Each sprung drive wheel of a pallet vehicle slides on upright posts, and this bracket holds one post at both ends. Measure from the post's axis and its lower end. The post is 25 mm thick and 216.5 mm long, with an M12 thread in each end, and a 1 mm shim goes on top. The frame beam's upright face is 74.6 mm from the axis, from 143 to 244 mm up. A stiffening plate stands behind the same plane, from 20 to 130 mm up. The sliding carrier reaches 40 mm from the axis toward the beam, and on the other side the tyre comes within 50 mm. The spring thrusts upward with up to 1.3 kN, and the wheel pulls the lower end level with 2 kN. Yearly need: 96.

One folded U holds both ends of the post, so the two bolt holes belong to one piece. I laser cut it from 9.53 mm S235 plate, 70 mm wide, and fold it twice to a 16 mm inner radius. The inside height is 217.5 mm, which is post plus shim.

If the upper arm alone takes the spring's 1.3 kN, 65 mm from the back, it sees about 85 Nm, or 80 MPa. The lower end's 2 kN would overload the bare back where it hangs below the frame, so the back lies flat against the stiffening plate's edge as well as the beam.

The back's inner face is 65 mm from the axis and clears the carrier by 25 mm. The arms end 25 mm past the axis, leaving 25 mm to the tyre. The 12.3 mm holes give M12 bolts little play, because the bracket's position sets the wheel's direction. It is welded in a jig on dummy posts.

CAD program (CadQuery, mm):

```python
"""Post bracket. Holds both ends of a suspension post; welded in a jig on dummy posts, which sets the wheel's toe."""

import cadquery as cq

T10 = 9.53
TUBE_W = 50.8
BEAM_Y = 250
POST_Y = 150
POST_LOW = 53.5
POST_TOP = 270
POST_HOLE = 12.3
BRACKET_W = 70
POST_SHIM = 1
BEND_R = 16  # inner radius

web, top = BEAM_Y - TUBE_W / 2 - POST_Y, POST_TOP + POST_SHIM - POST_LOW + T10

bracket = (
    cq.Workplane("YZ")
    .polyline([
        (-25, -T10), (web, -T10), (web, top), (-25, top),
        (-25, top - T10), (web - T10, top - T10), (web - T10, 0), (-25, 0),
    ])
    .close()
    .extrude(BRACKET_W / 2, both=True)
)

# Bends: inner corners, then outer corners
bracket = bracket.edges("|X").edges(">>Y[-2]").fillet(BEND_R)
bracket = bracket.edges("|X").edges(">Y").fillet(BEND_R + T10)

# Post holes through both flanges
post = cq.Workplane("XY").workplane(offset=-T10).circle(POST_HOLE / 2).extrude(top + T10)

result = bracket.cut(post)
```
